A tilting drone camera hangs in a bracket, and this cheek closes the bracket's left side over the gears, keeps them on their shafts and adds the drag that stops the camera flopping. Measured aft and up from the tilt axis, the side plate has corners at (-9.4, -18.5), (18.8, -4), (18.8, 11.4), (7, 11.4) and (-9.4, 8.5) mm with radii of 10.2, 8, 2.6, 6 and 10.2 mm, and a locating lip 1 mm high runs 1.2 mm inside its edge, up to 1.5 mm above the axis. Outward from the plate, the wheel's 6 mm hub ends at 4.5 mm and the 3 mm tilt shaft at 6.1 mm, where a gate stub may add up to 0.5 mm; the shaft carries a 3 x 1 mm O-ring at 5.5 mm that wants 15% squeeze, and two small gears, 9 and 15 mm from the axis at 25° upward, end at 5.8 mm, with a pin at 6.1 mm; 100,000 cheeks a year are needed.

One cover has to do three jobs, so I put the drag and the retention into its floor. It is moulded in ABS, 7.4 mm deep, with 1.1 mm walls that follow the plate's outline and slip over its lip with 0.1 mm to spare. The lip only locates the cheek; cement holds it to the plate. The outer edge has a radius of 1.8 mm.

The floor's inside lies 6.3 mm from the plate. It clears the shaft and the pin by 0.2 mm and the small gears by 0.5 mm, so it keeps the gears on. Round the tilt axis stands a cup with a 4.7 mm bore. On a 3 mm shaft that leaves 0.85 mm for the 1 mm cord, the 15% asked for, and a flared mouth leads the ring in. The cup's rim stops 0.2 mm short of the wheel's hub and retains it.

A dimple 0.3 mm deep clears the gate on the shaft's end. The front wall has an oval slot of 3 x 6 mm, which needs a slide in the mould.

The part in FreeCAD (millimetres):

```python
"""Left cheek, drawn where it sits on the aircraft: x runs left from the aircraft's middle, y aft and z up.

The tilt axis is at y = -67, z = 21.5, and the plate's outer face at x = 12.9.
"""

import math
import FreeCAD as App
import Part
from FreeCAD import Vector

WALL = 1.1
DRAFT = 1
GATE_ROOM = 0.5  # left free over a gate that a piece moves past, for its vestige
SEAM = 34
DECK = SEAM - WALL
TILT = (-67, 21.5)  # y, z
PLATE_OUT = 12.9
CHEEK_OUT = 20.3
CHEEK_BEVEL = 1.8
CHEEK_PLAN = [(-76.4, 3, 10.2), (-48.2, 17.5, 8), (-48.2, DECK, 2.6), (-60, DECK, 6), (-76.4, 30, 10.2)]  # y, z, radius
CHEEK_EYE = (16.2, 22, 3, 6)  # x, z, wide, high
DRAG_BORE = 4.7
HUB_END = 17.4
HUB_DIMPLE = 2
ALONG_X = Vector(1, 0, 0)
IDLER_END = CHEEK_OUT - WALL - 0.2


def tan(angle):
    return math.tan(math.radians(angle))


def sketch(corners, level, inset=0):
    """A wire from rounded corners in y and z, moved in by inset, at x = level."""
    points = [Vector(level, y, z) for y, z, r in corners]
    arcs = []
    for k, p in enumerate(points):
        r = corners[k][2]
        a = (p - points[k - 1]).normalize()
        b = (points[(k + 1) % len(points)] - p).normalize()
        in_a, in_b = ALONG_X.cross(a), ALONG_X.cross(b)
        mitre = in_a + in_b
        centre = p + mitre * (r / (1 + a.dot(b)))
        mitre.normalize()
        arcs.append([centre - n * (r - inset) for n in (in_a, mitre, in_b)])
    edges = []
    for arc, after in zip(arcs, arcs[1:] + arcs[:1]):
        edges.append(Part.Arc(*arc).toShape())
        edges.append(Part.LineSegment(arc[-1], after[0]).toShape())
    return Part.Wire(edges)


def stack(*wires):
    """A solid that runs straight from each wire to the next."""
    return Part.makeLoft(list(wires), True, True)


def post(at, d, start, end, draft=0):
    """A round boss or bore along x, d across at its start; it narrows toward the end."""
    foot = Vector(start, at[0], at[1])
    high = end - start
    if draft:
        return Part.makeCone(d / 2, d / 2 - high * tan(draft), high, foot, ALONG_X)
    return Part.makeCylinder(d / 2, high, foot, ALONG_X)


cheek = stack(
    sketch(CHEEK_PLAN, PLATE_OUT),
    sketch(CHEEK_PLAN, CHEEK_OUT, (CHEEK_OUT - PLATE_OUT) * tan(DRAFT)),
)
cheek = cheek.makeFillet(CHEEK_BEVEL, [e for e in cheek.Edges if e.CenterOfMass.x > CHEEK_OUT - 0.01])
cheek = cheek.cut(stack(
    sketch(CHEEK_PLAN, PLATE_OUT, WALL),
    sketch(CHEEK_PLAN, CHEEK_OUT - 1.8, WALL + 0.15),
    sketch(CHEEK_PLAN, CHEEK_OUT - WALL, 1.9),
))

x, z, w, h = CHEEK_EYE
r = w / 2
low, high = z - h / 2, z + h / 2
eye = Part.Wire([
    Part.LineSegment(Vector(x + r, -80, low + r), Vector(x + r, -80, high - r)).toShape(),
    Part.Arc(Vector(x + r, -80, high - r), Vector(x, -80, high), Vector(x - r, -80, high - r)).toShape(),
    Part.LineSegment(Vector(x - r, -80, high - r), Vector(x - r, -80, low + r)).toShape(),
    Part.Arc(Vector(x - r, -80, low + r), Vector(x, -80, low), Vector(x + r, -80, low + r)).toShape(),
])
cheek = cheek.cut(Part.Face(eye).extrude(Vector(0, 8, 0)))

# a cup whose rim keeps the wheel on; a greased ring drags in it, so that the camera can't flop
cheek = cheek.fuse(post(TILT, DRAG_BORE + 2.4, HUB_END + 0.2, CHEEK_OUT - WALL)).removeSplitter()
cheek = cheek.cut(post(TILT, DRAG_BORE, HUB_END, CHEEK_OUT - WALL))
cheek = cheek.cut(post(TILT, DRAG_BORE + 0.4, HUB_END + 0.2, HUB_END + 0.6, 30))
# a dimple in its floor clears the gate on the end of the tilt shaft
cheek = cheek.cut(post(TILT, HUB_DIMPLE, CHEEK_OUT - WALL, IDLER_END + GATE_ROOM, 15))

result = cheek.removeSplitter()
Part.show(result)
```
